This barrel is the air cylinder of a tool release unit for machining centres. A 100 mm piston runs in it on shop air, 0.8 MPa at most.

Datum: the axis and the lower joint face. A body below and a cover above each enter with a 99.9 mm spigot, 5.5 mm long, whose O-ring stands at 100.8 mm. Both have holes for M8 screws on an 88 mm square; 16.5 mm of each screw reaches into the barrel. The piston is 13.5 mm tall. Its underside goes down to 12 mm, and rises 145 mm from there until the piston meets the upper spigot. A tool change takes 137.5 mm each way, two million times.

Air also crosses from body to cover at x = 48, y = 31.5 mm, in a 6 mm passage with a 12 mm O-ring on each face.

Stay inside a 130 mm square; an oil cup stands 54.8 mm from the axis at -X. Expect coolant mist and chips. We need 4,000 a year.

The length follows from the piston: 12 + 145 + 13.5 + 5.5 = 176 mm. Screw holes and air passage run parallel to the bore, so one section serves the whole length. I extrude it in 6063-T6, with the screw holes at 6.8 mm core size and the 6 mm duct already in it. Nobody drills 176 mm deep, and 4,000 a year carries the die.

The round is 108 mm, which leaves 0.8 mm to the cup. Its 4 mm wall sees 0.8 × 50 / 4 = 10 MPa. Four lobes take the screws, and one is widened for the duct, which keeps 4.4 mm of metal to the bore.

Air pushes the cover off with 0.8 × 7,854 = 6.3 kN, or 1.6 kN a screw. The M8 threads are tapped 20 mm deep, so the screws can't bottom.

The seal slides 2 × 0.1375 m × 2 million = 550 km, so the bore is honed and hard anodised. Both mouths open to 101 mm, to let the O-rings in uncut. The outside is painted.

The part in build123d (millimetres):

```python
"""Barrel."""

from math import hypot, radians, tan
from build123d import *

AIR_BORE = 100
SQUARE = 88  # barrel screws
BARREL_D, BARREL_L, LOBE_W, ROOT_R, LEAD_IN = 108, 176, 20, 4, 0.5
DUCT_AT = (48, 31.5)
DUCT_LOBE = (46, 32.5)
DUCT_D = 6
BARREL_TAP = 20
CUT = Mode.SUBTRACT
CORNERS = [(x * SQUARE / 2, y * SQUARE / 2) for x, y in ((1, 1), (-1, 1), (-1, -1), (1, -1))]


def turned(*points):
    """A solid of revolution about z through (diameter, z) points; a third value rounds that corner."""
    with BuildPart() as piece:
        with BuildSketch(Plane.XZ) as section:
            Polygon(*[(d / 2, z) for d, z, *_ in points], align=None)
            for d, z, radius in (p for p in points if len(p) == 3):
                fillet(section.vertices().sort_by_distance((d / 2, z))[0], radius)
        revolve(axis=Axis.Z)
    return piece.part


def ring(d1, z, width, d2):
    return turned((d1, z), (d2, z), (d2, z + width), (d1, z + width))


def lobes(corners, duct):
    """A lobe out to each corner screw; the first is widened for the air duct."""
    with BuildSketch() as outline:
        Circle(45)
        for x, y in corners:
            SlotCenterPoint((0.6 * x, 0.6 * y), (x, y), LOBE_W)
        if duct:
            SlotCenterPoint((Vector(DUCT_LOBE) + Vector(CORNERS[0])) / 2, DUCT_LOBE, LOBE_W)
    return outline.sketch


def barrel_section():
    with BuildSketch() as section:
        add(lobes(CORNERS, True))
        Circle(BARREL_D / 2)
        fillet([v for v in section.vertices() if abs(hypot(v.X, v.Y) - BARREL_D / 2) < 0.01 and abs(v.Y) > 1], ROOT_R)
        with Locations(CORNERS):
            Circle(6.8 / 2, mode=CUT)  # core size of M8
        with Locations(DUCT_AT):
            Circle(DUCT_D / 2, mode=CUT)
    return section.sketch


mouth, lead = AIR_BORE + 2 * LEAD_IN, LEAD_IN / tan(radians(30))
with BuildPart() as barrel:
    extrude(barrel_section(), BARREL_L)
    add(turned((0, 0), (mouth, 0), (AIR_BORE, lead), (AIR_BORE, BARREL_L - lead), (mouth, BARREL_L), (0, BARREL_L)), mode=CUT)
    with Locations(CORNERS):
        add([ring(8, z, BARREL_TAP, 0) for z in (0, BARREL_L - BARREL_TAP)], mode=CUT)

result = barrel.part
```
